A keyboard drawer runs under the steel deck of a robot cell, and I need the piece that carries each of its two ball slides. The deck is a sealed 2 mm pan that gets wet with glue, so no holes in it. Take the deck's underside as datum. The slide's fixed rail is 250 long and 35 high, with two M4 threads 190 apart on a line 59 below the deck. On the side away from the slide, a 1.5 mm sheet wall lies flat against your part from 5 mm below the deck downward, held by the same screws. There's 100 mm of room below the deck. The drawer weighs about 3 kg, and someone may lean on its open front with 100 N, 351 mm ahead of the slide's middle; each side takes half. We build 60 cells, so 120 pieces a year.

The deck can't be drilled, so the hanger is steel that can be spot-welded to it: an L of 2 mm DC01, laser-cut, bent once and powder coated with the deck.

The upright plate is 240 x 79 mm. Two 4.5 mm holes, 190 apart and 59 below the deck, take the slide's screws, with 20 mm of plate below their centres.

The top flange is 26 deep. After the bend that leaves 22 mm of flat land for the welds. It points away from the slide, so the slide's face stays clear. The inside of the bend ends 4 mm below the deck, so the sheet wall that starts at 5 lies flat.

Leaning on the drawer puts 50 N on each side, and its own weight 15 N. With both taken at the open front, that gives at most 65 N x 351 / 190 + 32.5 N = 153 N at the front screw, which is little for an M4 in 2 mm steel.

CAD program (FreeCAD, mm):

```python
"""Drawer hanger."""

import math
import FreeCAD as App
import Part
from FreeCAD import Vector

WAIST = 725
BEND = 1.5
SLIDE = (250, 35, 12.7)
SLIDE_LEVEL = 630
DECK_T_SHEET = 2
DECK_RIM = 36
DECK_UNDER = WAIST - DECK_RIM
HANGER_FLANGE = 26

CLEAR = {3: 3.4, 4: 4.5, 5: 5.5, 6: 6.6, 8: 9, 10: 11, 12: 13.5}

SLIDE_HOLES = (-95, 95)
HANGER_HEIGHT = DECK_UNDER - SLIDE_LEVEL + 20


def make_drawer_hanger():
    """Spot-welded under the deck, whose underside is at y = 39.5, with +y up; the slide lies on the face at z = 0."""
    width = SLIDE[0] - 10
    thickness = DECK_T_SHEET
    radius = max(BEND, thickness)
    outer = radius + thickness
    bottom = -HANGER_HEIGHT / 2
    edge = HANGER_HEIGHT / 2 - outer

    def point(y, z):
        return Vector(-width / 2, y, z)

    def bend_middle(r):
        return point(edge + r * math.sqrt(0.5), -outer + r * math.sqrt(0.5))

    section = Part.Wire([
        Part.LineSegment(point(bottom, 0), point(edge, 0)).toShape(),
        Part.Arc(point(edge, 0), bend_middle(outer), point(edge + outer, -outer)).toShape(),
        Part.LineSegment(point(edge + outer, -outer), point(edge + outer, -HANGER_FLANGE)).toShape(),
        Part.LineSegment(point(edge + outer, -HANGER_FLANGE), point(edge + radius, -HANGER_FLANGE)).toShape(),
        Part.LineSegment(point(edge + radius, -HANGER_FLANGE), point(edge + radius, -outer)).toShape(),
        Part.Arc(point(edge + radius, -outer), bend_middle(radius), point(edge, -thickness)).toShape(),
        Part.LineSegment(point(edge, -thickness), point(bottom, -thickness)).toShape(),
        Part.LineSegment(point(bottom, -thickness), point(bottom, 0)).toShape(),
    ])
    panel = Part.Face(section).extrude(Vector(width, 0, 0))
    holes = [Part.makeCylinder(CLEAR[4] / 2, thickness + 2, Vector(x, 20 - HANGER_HEIGHT / 2, -thickness - 1)) for x in SLIDE_HOLES]
    return panel.cut(holes)


result = make_drawer_hanger()
Part.show(result)
```
